This part closes the top of a small cabinet heater, lets the hot air out and holds the parts inside down. Origin: middle of the housing's rim, x forward, z up, in mm.

- Housing: 67 square outside, corner radius 3; 63.2 square inside at the rim, narrowing by 0.5° a side.
- Windows in the two side walls (y): 9 wide at x ±17, 4.2 high, upper edge 3.5 below the rim outside and sloping 15° down inward. Walls 1.9.
- Front wall: a notch 16 wide and 9.7 deep; leads cross it near its foot.
- Heat sink: top face at z −8.7, 54.9 (x) by 56.4 (y). Its thin fins stand across x at 3.35 pitch. It runs at 130 °C, and 160 °C in a fault.
- Press the sink down with 20 N against sponge pads.
- No 12.5 ball may pass; the air needs over 1,200 mm².
- It must fit one way round only.

The posts touch a sink that can reach 160 °C, which decides PPS-GF40. It is injection moulded without slides: the cavity reaches down through four edge notches and forms the top of each barb.

PPS is brittle, so the snap arms must bend gently. Each is 0.9 mm thick at the root and hangs free in its pocket, 8.4 mm from root to barb. A bend of 0.5 mm strains it by 1.5 × 0.9 × 0.5 / 8.4² = 0.96%. The barbs are raked by 15° to match the windows, so a pull draws them in.

At each corner, a post 1.6 mm thick reaches down 8.7 mm. Two of its legs run along x and so bear on two fins instead of slipping between them. The posts also centre the grille, with 0.1 mm play to the housing.

Sixteen slots, at most 5.8 mm wide, leave about 2,100 mm² open. A key 15.6 mm wide enters the front notch and fixes the way round.

CAD program (build123d, mm):

```python
"""Top grille. It is built from the rim at z = 0, but RIM, HEIGHT, WINDOW_TOP, HOOD_Z, SINK_Z, SINK_TOP and the z of inside(z) count up from the housing's foot."""

import math
from build123d import *

SIDE, HEIGHT, RIM = 67, 88.2, 82.7
CORNER_R, EDGE_R = 3, 1.5
WALL = 1.9
DRAFT, CORE_DRAFT = 1, 0.5
FLUTE_PITCH, FLUTE_W, FLUTE_FLAT, FLUTE_DEPTH = 6.6, 3.2, 2.2, 0.4
WINDOW_X = 17
WINDOW_W = 9
WINDOW_TOP = 79.2
LEAD_NOTCH_W = 16
PLAY = 0.2
GRILLE_H, GRILLE_T = HEIGHT - RIM, 1.6
FIELD, SLOT_PITCH, SLOTS, SLAT_T = 54, 7.5, 8, 1.8
NOTCH_DEPTH, NOTCH_STEP, NOTCH_NECK = 4.4, 2.5, 6.4
SNAP_W, SNAP_T, SNAP_TIP_T, SNAP_ROOF, SNAP_ROOT_R = 5, 0.9, 0.8, 1.2, 0.6  # a free arm behind each window
SNAP_BITE, SNAP_H, SNAP_RAKE = 0.5, 3.2, 15  # barb and window are raked, so that a pull draws the barb in
RAKE = math.tan(math.radians(SNAP_RAKE))
SNAP_Z = WINDOW_TOP - (WALL - SNAP_BITE) * RAKE - PLAY - RIM
POST_IN, POST_PLAY, POST_CHAMFER = 20, 0.1, 0.8  # corner posts, which press on the sink
KEY_T, KEY_H = 1.3, 2.5  # the key enters the leads' notch, so the grille fits one way only
POCKET_W, POCKET_L, POCKET_RIB, ARM_ROOM, ARM_FLARE = 2.8, 7, 2, 1.4, 1  # coring under the frame and round the arms
HOOD_Z = 24.7
STACK_L = 38
SINK_Z = 36
SINK_TOP = SINK_Z + STACK_L
FOOT = (Align.CENTER, Align.MIN)
QUARTERS = [(sx, sy) for sx in (1, -1) for sy in (1, -1)]


def inside(z):
    """Half the housing's inner width at height z."""
    return SIDE / 2 - WALL - (RIM - z) * math.tan(math.radians(CORE_DRAFT))


def flutes():
    """Each flute of the four walls: its section, and the height at which it ends."""
    for wall in (0, 90, 180, 270):
        for i in range(-4, 5):
            if wall == 180 and abs(i) < 2:
                continue  # the rear wall is flat in the middle
            top = HEIGHT
            if wall == 0 and abs(i) < 3:
                top = HOOD_Z - FLUTE_DEPTH
            if wall in (90, 270) and abs(i) in (2, 3):
                top = WINDOW_TOP
            with BuildSketch() as section:
                with Locations(Rot(Z=wall) * Pos(SIDE / 2, i * FLUTE_PITCH)):
                    a, b = FLUTE_FLAT / 2, FLUTE_W - FLUTE_FLAT / 2
                    Polygon((-FLUTE_DEPTH, -a), (FLUTE_DEPTH, -b), (FLUTE_DEPTH, b), (-FLUTE_DEPTH, a), align=None)
            yield section.sketch, top


def grille_notches():
    """The four stepped notches, through which the tool forms the barbs."""
    with BuildSketch() as notches:
        with GridLocations(2 * WINDOW_X, SIDE, 2, 2):
            Rectangle(WINDOW_W, 2 * NOTCH_STEP)
            RectangleRounded(NOTCH_NECK, 2 * NOTCH_DEPTH, SNAP_ROOT_R)
    return notches.sketch


def grille_slots(ends):
    """The twelve inner slots, or the four narrower ones at the ends."""
    with BuildSketch() as slots:
        with GridLocations(SLOT_PITCH * (SLOTS - 1 if ends else 1), FIELD / 2 + SLAT_T, 2 if ends else SLOTS - 2, 2):
            Rectangle(SLOT_PITCH - SLAT_T, FIELD / 2)
        Rectangle(FIELD, FIELD, mode=Mode.INTERSECT)
    return slots.sketch


arm_y, roof = SIDE / 2 - NOTCH_DEPTH, GRILLE_H - SNAP_ROOF
barb_y, fit = inside(WINDOW_TOP) + SNAP_BITE, inside(RIM) - POST_PLAY
post_x, post_y = (SLOTS / 2 - 1) * SLOT_PITCH, (FIELD + SLAT_T) / 2
with BuildPart() as grille:
    with BuildSketch():
        RectangleRounded(SIDE, SIDE, CORNER_R)
    extrude(amount=GRILLE_H, taper=DRAFT)
    fillet(grille.edges().group_by(Axis.Z)[-1], EDGE_R)
    for section, top in flutes():
        if top != WINDOW_TOP:
            extrude(section, GRILLE_H, taper=-DRAFT, mode=Mode.SUBTRACT)
    extrude(grille_notches(), GRILLE_H, taper=-DRAFT, mode=Mode.SUBTRACT)
    extrude(Pos(Z=GRILLE_H) * grille_slots(False), -GRILLE_H, taper=-CORE_DRAFT, mode=Mode.SUBTRACT)
    extrude(grille_slots(True), GRILLE_H, taper=-CORE_DRAFT, mode=Mode.SUBTRACT)
    # The frame is cored from below
    with BuildSketch():
        with PolarLocations((FIELD + SIDE) / 4, 2):
            Rectangle(POCKET_W, FIELD - 1)
        with PolarLocations((FIELD + SIDE) / 4, 2, start_angle=90):
            Rectangle(POCKET_W, 2 * WINDOW_X - WINDOW_W - 2 * POCKET_RIB)
        with GridLocations(2 * post_y, (FIELD + SIDE) / 2, 2, 2):
            Rectangle(POCKET_L, POCKET_W - PLAY)
    extrude(amount=GRILLE_H - GRILLE_T, taper=DRAFT, mode=Mode.SUBTRACT)
    # Each snap arm hangs free in a pocket that runs through into its notch
    with BuildSketch():
        with GridLocations(2 * WINDOW_X, 2 * (arm_y - SNAP_T), 2, 2):
            Rectangle(SNAP_W + 2 * ARM_ROOM, 2 * (SNAP_T + ARM_ROOM))
    extrude(amount=roof, taper=DRAFT, mode=Mode.SUBTRACT)
    face, heel = arm_y - 0.08, arm_y + 0.05
    with BuildSketch(Plane.YZ.offset(WINDOW_X), Plane.YZ.offset(-WINDOW_X)) as arm:
        Polygon((face, roof), (face - SNAP_T - 2 * SNAP_ROOT_R, roof + PLAY), (face - SNAP_T - 2 * SNAP_ROOT_R, roof), (face - SNAP_T, roof),
                (heel - SNAP_TIP_T, SNAP_Z - SNAP_H), (barb_y - 1.5, SNAP_Z - SNAP_H), (barb_y, SNAP_Z - 0.5), (barb_y, SNAP_Z),
                (heel, SNAP_Z - (barb_y - heel) * RAKE), align=None)
        fillet([arm.vertices().sort_by_distance(p)[0] for p in ((face - SNAP_T, roof, 0), (heel, SNAP_Z, 0))], SNAP_ROOT_R)
        mirror(about=Plane.YZ)
    extrude(amount=SNAP_W / 2, both=True)
    with BuildSketch(Plane.XZ.offset(face - SNAP_T / 2), Plane.XZ.offset(SNAP_T / 2 - face)):
        with Locations((-WINDOW_X, roof - ARM_FLARE), (WINDOW_X, roof - ARM_FLARE)):
            Rectangle(SNAP_W + 2 * ARM_FLARE, ARM_FLARE, align=FOOT)
            with GridLocations(SNAP_W + 2 * ARM_FLARE, 0, 2, 1):
                Circle(ARM_FLARE, mode=Mode.SUBTRACT)
    extrude(amount=SNAP_T / 2, both=True)
    # Corner posts centre it in the housing, and bear on the sink across its fins
    with BuildSketch():
        for sx, sy in QUARTERS:
            with Locations((sx * post_x, sy * (POST_IN + fit) / 2)):
                Rectangle(GRILLE_T, fit - POST_IN)
            for reach, y in ((fit, post_y), (FIELD / 2 + GRILLE_T, POST_IN + GRILLE_T / 2)):
                with Locations((sx * (post_x + reach) / 2, sy * y)):
                    Rectangle(reach - post_x, GRILLE_T)
    extrude(amount=SINK_TOP - RIM, taper=CORE_DRAFT)
    chamfer([e for e in grille.edges().group_by(Axis.Z)[0] if max(abs(e.center().X), abs(e.center().Y)) > fit - PLAY], POST_CHAMFER)
    with BuildSketch():
        with Locations((SIDE / 2 - FLUTE_DEPTH - POST_PLAY - KEY_T / 2, 0)):
            Rectangle(KEY_T, LEAD_NOTCH_W - 2 * PLAY)
    extrude(amount=-KEY_H, taper=DRAFT)

result = grille.part
```
